Discs slide out of a desktop machine and drop into a loose plastic bin in front of it. The bin tends to creep away under the knocks, so something must hold it in its place on the desk, and itself stay with the machine.

Datum: the line between the machine's two front feet, which stand 77 mm either side of centre. Each foot is a leg about 10.4 mm across at its sole, a little thicker above. The bin's base is 126 mm across, its centre 135 mm ahead of the datum. The machine is 195 mm wide, and this part should not show beyond its sides. The machine's floor is 48 mm over the desk. The desk must not be marked, and nothing may be stuck to it. One per machine, 3,000 a year.

A flat piece of 4 mm foam does all of it: it grips desk and bin, softens the knocks, and needs no fixing of its own. The machine holds it, with its front feet standing in two holes of 11.8 mm at the feet's centres.

Two rounded ears carry the holes and reach 14 mm behind the datum, which leaves at least 6 mm of foam round each hole. Between the ears the rear edge stays only 2 mm behind the datum.

The mat is up to 186 mm wide, inside the machine's 195. Its bowed front ends 204 mm ahead of the datum, 6 mm past the bin's base. A steel-rule die cuts outline and holes in one stroke.

The model, in FreeCAD:

```python
"""Mat. It lies on the desk at z = 0; the datum between the front feet is the line y = -39, and ahead is toward -y."""

import math

import FreeCAD as App
import Part
from FreeCAD import Vector

FEET = [(77, -39, -63), (-77, -39, -117), (77, 231, 63), (-77, 231, 117)]  # x, y and the way that the leg splays
MAT_T, MAT_HALF, MAT_APEX, MAT_BOW_R, MAT_CORNER_Y, MAT_BACK, MAT_EAR_R, MAT_HOLE_D = 4, 93, -258, 245, -225, -37, 13, 11.8


def outline(points):
    """A closed outline through points; a third number rounds that corner."""
    corners = [Vector(p[0], p[1], 0) for p in points]
    arcs = []
    for i, corner in enumerate(corners):
        r = points[i][2]
        to_last = (corners[i - 1] - corner).normalize()
        to_next = (corners[(i + 1) % len(corners)] - corner).normalize()
        half = to_last.getAngle(to_next) / 2
        inward = (to_last + to_next).normalize()
        length = r / math.tan(half)
        start = corner + to_last * length
        middle = corner + inward * (r / math.sin(half) - r)
        end = corner + to_next * length
        arcs.append((start, middle, end))
    edges = []
    for i, (start, middle, end) in enumerate(arcs):
        edges.append(Part.Arc(start, middle, end).toShape())
        edges.append(Part.LineSegment(end, arcs[(i + 1) % len(arcs)][0]).toShape())
    return Part.Face(Part.Wire(edges))


def both_sides(points):
    """The points of a right half, and their mirror images back again."""
    return [*points, *((-p[0], *p[1:]) for p in reversed(points))]


MAT_HOLES = [foot[:2] for foot in FEET[:2]]
EAR_X, EAR_Y = FEET[0][0], FEET[0][1] + MAT_EAR_R + 1
MAT_CORNERS = [(0, MAT_APEX, MAT_BOW_R), *both_sides([(MAT_HALF, MAT_CORNER_Y, 5), (EAR_X + MAT_EAR_R - 1, EAR_Y, MAT_EAR_R), (EAR_X - 22, EAR_Y, MAT_EAR_R), (EAR_X - 36, MAT_BACK, MAT_EAR_R)])]

mat = outline(MAT_CORNERS).extrude(Vector(0, 0, MAT_T))
for x, y in MAT_HOLES:
    mat = mat.cut(Part.makeCylinder(MAT_HOLE_D / 2, MAT_T, Vector(x, y, 0)))

result = mat
Part.show(result)
```
